The forearm of our robot rolls more than one turn, so its end stop uses a loose slider in a groove of the forearm. I need the fixed half, which pushes that slider and keeps it from climbing out.

Origin: roll axis, on the face of the reducer's flange, z toward the forearm. The flange is 84 mm across, and a 64 mm body stands out of its middle. Twelve M3 screws of class 12.9 on a 74 mm circle, the first at 15°, hold the flange at 2 N·m each, and your part may go under them. The slider runs at a mean radius of 36.5 mm, 7.6 mm wide in a groove of 8 mm, with its upper face at z = 5.5. The forearm's face is at z = 11.

The push must come at -90° and reaches 14 N·m, or 380 N. Greased, indoors. Yearly need: 1,000.

The slider passes right under the reducer's screws, so a ring under those screws can both push and retain it. It is 5 mm thick and leaves the slider 0.5 mm of play, far less than it needs to climb out. The bore of 64.2 mm centres it on the reducer's body.

The heads must not catch the slider. They sink into 6 mm counterbores 3.2 mm deep, which leaves 1.8 mm under each. A screw at 2 N·m clamps with about 3.3 kN, or some 230 MPa under its head. C45 bears that easily.

The push comes from a hardened 5 x 10 mm pin, pressed into a reamed hole at -90°, midway between two screws. It stands out 5 mm, overlaps the slider by 4.5 mm and stays 1 mm off the forearm. The ring is turned from tube, drilled and blackened.

The model, in CadQuery:

```python
"""J4 stop ring."""

import cadquery as cq

CLEAR = {2.5: 2.9, 3: 3.4, 4: 4.5, 5: 5.5, 6: 6.6, 8: 9}

SIZE_17 = {"od": 84, "pcd": 74, "screws": 12, "body": 64}

J4_PIN = (5, 10)

STOP_RING_D, STOP_RING_T, STOP_RING_GRIP, J4_PIN_AT = SIZE_17["od"] - 1, 5, 1.8, (0, -SIZE_17["pcd"] / 2)

result = (
    cq.Workplane("XY")
    .circle(STOP_RING_D / 2)
    .circle(SIZE_17["body"] / 2 + 0.1)
    .extrude(STOP_RING_T)
    .edges("%CIRCLE")
    .chamfer(0.3)
    .faces(">Z")
    .workplane(origin=(0, 0, STOP_RING_T))
    .polarArray(SIZE_17["pcd"] / 2, 180 / SIZE_17["screws"], 360, SIZE_17["screws"])
    .cboreHole(CLEAR[3], 6, STOP_RING_T - STOP_RING_GRIP)
    .faces(">Z")
    .workplane(origin=(0, 0, STOP_RING_T))
    .pushPoints([J4_PIN_AT])
    .hole(J4_PIN[0] - 0.02)
)
```
